- Holds down two batteries side by side in a vehicle's drawer.
- Each battery weighs 13 kg and is 165 long and 197 wide, with a flat top. The gap between them is 8 mm.
- Datum: the middle of that gap.
- Two upright M6 rods stand in the gap, 8 mm along it to either side of the middle. Nuts on them pull down.
- Foam pads, 60 × 30, sit between this part and the cases, centred 65 from the gap.
- The poles stand 78 from the line through both batteries' centres, 9 in radius. Keep well away from them.
- Shocks up to 3 g upward. Case heights vary by 2 mm.
- One person removes it with a spanner.
- 200 a year.

At 3 g each battery pushes up with 13 × 9.81 × 3 = 383 N. The push acts at the battery's middle, 165 / 2 + 4 = 86.5 from the nuts, where the pad still reaches. That bends the bar with 33 N m right at its holes. A flat bar of 6061, 30 × 15, has 16.8 mm of width left between and beside the two 6.6 holes, or 630 mm³: 53 MPa, while 6061-T6 yields at about 240.

Flat bar needs only sawing to 200 and two drilled holes, so there is no fold or weld to pay for. The length covers both foam pads with 5 to spare and reaches past the middle of each case.

The 30 mm width matches the pads and keeps the bar 54 from the nearest pole. Because nuts on long rods draw it down, it follows cases 2 mm taller or shorter. With the nuts off it lifts straight away.

CAD program (FreeCAD, mm):

```python
"""Battery strap."""

import FreeCAD as App
import Part
from FreeCAD import Vector

CLEAR = {3: 3.4, 4: 4.5, 5: 5.5, 6: 6.6, 8: 9}
STRAP, STRAP_SCREW = (200, 30, 15), 8

long, wide, high = STRAP
strap = Part.makeBox(long, wide, high, Vector(-long / 2, -wide / 2, 0))
holes = [Part.makeCylinder(CLEAR[6] / 2, high + 2, Vector(0, y, -1)) for y in (-STRAP_SCREW, STRAP_SCREW)]

result = strap.cut(holes)
Part.show(result)
```
